- Caps the end wall of an air duct and gives the damper's long leaf a stop and a seal there.
- Datum: middle of the wall's outer top edge; x along the wall, y inward, z up.
- Wall: 23 mm thick, outer corners at x = ±404. Screw pilots in its outer face at x = ±252, z = -11. Its outer skin, 0.5 mm thick, ends at z = -1, clear of this rail's bend, and its foam core is notched 6 mm deep at x = ±389 for the rivets' lower heads.
- Leaf, shut: underside at z = -23, end edge at y = 27.75, sides at x = ±376.5 mm. It opens upward about an axis at y = 572.75, z = -27, and presses down with up to 21 N.
- Side rails: 1 mm sheet lying over this rail's ends, with 4 mm rivets at x = ±389, y = 14.75. Their skirts begin at x = ±404.2; their own ledges reach in to x = ±363.5 at the leaf's level.
- Corner brackets on the wall's outer face end at z = -18.5.
- Ammonia, dust and hosing; 1,000 a year.

One folded strip can be cap, lip and stop together, so nothing has to be welded on. It is 1 mm galvanised steel, laser-cut and bent on the press brake.

The skirt comes down the wall's outer face to z = -18, just above the corner brackets, and takes two screws. The top crosses the wall. The lip then turns down 1 mm clear of the inner face, and a ledge turns inward at z = -23, where the leaf lies on it.

The ledge reaches y = 40.5, which gives the leaf a lap of 12.75 mm. The lip stands 2.75 mm off the leaf's end; the leaf moves away from it as it rises, so that gap need not grow.

Lip and ledge are 723 mm long and end 2 mm short of the side rails' ledges. The top and skirt are 806 mm long, which keeps their ends inside the side rails' skirts.

CAD program (FreeCAD, mm):

```python
"""Leaf rail."""

import FreeCAD as App
import Part
from FreeCAD import Vector

SIDES = (-1, 1)
THIN = 1
CLEAR_4 = 4.5
SKIN, CORE = 0.5, 22  # the wall's two skins and the core between them
BOARD = CORE + 2 * SKIN
IN_X = 825.5 / 2
IN_Y = 762 / 2
OUT_X = IN_X + BOARD
OUT_Y = IN_Y + BOARD
SHORT_SCREW_Y = 252
SKIRT = 20
SKIRT_SCREW = 11
CAP_RIVET_X, CAP_RIVET_Y, CAP_RIVET_HOLE = 421, 389, 4.1
LEDGE, LIP_GAP = 16, 1  # the leaf shuts on a ledge
SKIRT_GAP = 0.2  # the skirt lies on the walls, and the corner brackets end below it


def holes(axis, points, d, depth=5):
    """Punches for a set of holes, to be subtracted."""
    return [Part.makeCylinder(d / 2, 2 * depth, p - axis * depth, axis) for p in points]


def bent_sheet(half, corners):
    """Sheet along x with a right-angled outline; each corner is y, z and its bend radius."""
    points = [Vector(-half, y, z) for y, z, _ in corners]
    bends = []
    for i, (_, _, r) in enumerate(corners):
        p = points[i]
        before = p + (points[i - 1] - p).normalize() * r
        after = p + (points[(i + 1) % len(points)] - p).normalize() * r
        bends.append((before, after))

    edges = []
    for i, (before, after) in enumerate(bends):
        edges.append(Part.LineSegment(bends[i - 1][1], before).toShape())
        r = corners[i][2]
        if r:
            centre = before + after - points[i]
            middle = centre + (points[i] - centre).normalize() * r
            edges.append(Part.Arc(before, middle, after).toShape())
    return Part.Face(Part.Wire(edges)).extrude(Vector(2 * half, 0, 0))


def cap_rail(half, inner, screw, rivet):
    """Skirt and top of a rail along x. Origin: the middle of the wall's outer top edge; +y is inward."""
    skirt = -SKIRT_GAP - THIN
    sheet = bent_sheet(half, [
        (skirt, 2 * THIN - SKIRT, 0),
        (skirt, THIN, 2 * THIN),
        (inner, THIN, 0),
        (inner, 0, 0),
        (skirt + THIN, 0, THIN),
        (skirt + THIN, 2 * THIN - SKIRT, 0),
    ])
    screws = holes(Vector(0, 1, 0), [Vector(s * screw, 0, -SKIRT_SCREW) for s in SIDES], CLEAR_4)
    rivets = holes(Vector(0, 0, 1), [Vector(s * rivet[0], rivet[1], 0) for s in SIDES], CAP_RIVET_HOLE)
    return sheet.cut(screws + rivets)


def lip(half, start, y):
    """Lip that turns down inside the wall, and the ledge under the leaf; y is the lip's face towards the wall."""
    end = y + THIN / 2 + LEDGE
    return bent_sheet(half, [
        (start, THIN, 0),
        (y + THIN, THIN, 2 * THIN),
        (y + THIN, -BOARD, THIN),
        (end, -BOARD, 0),
        (end, -BOARD - THIN, 0),
        (y, -BOARD - THIN, 2 * THIN),
        (y, 0, THIN),
        (start, 0, 0),
    ])


END_RAIL_HOLES = SHORT_SCREW_Y, (CAP_RIVET_Y, OUT_X - CAP_RIVET_X)

rim = BOARD - THIN
rail = cap_rail(OUT_Y - THIN, rim, *END_RAIL_HOLES).fuse(
    lip(IN_Y - LEDGE - LIP_GAP - 2.5 * THIN, rim, BOARD + THIN)
)

result = rail.removeSplitter()
Part.show(result)
```
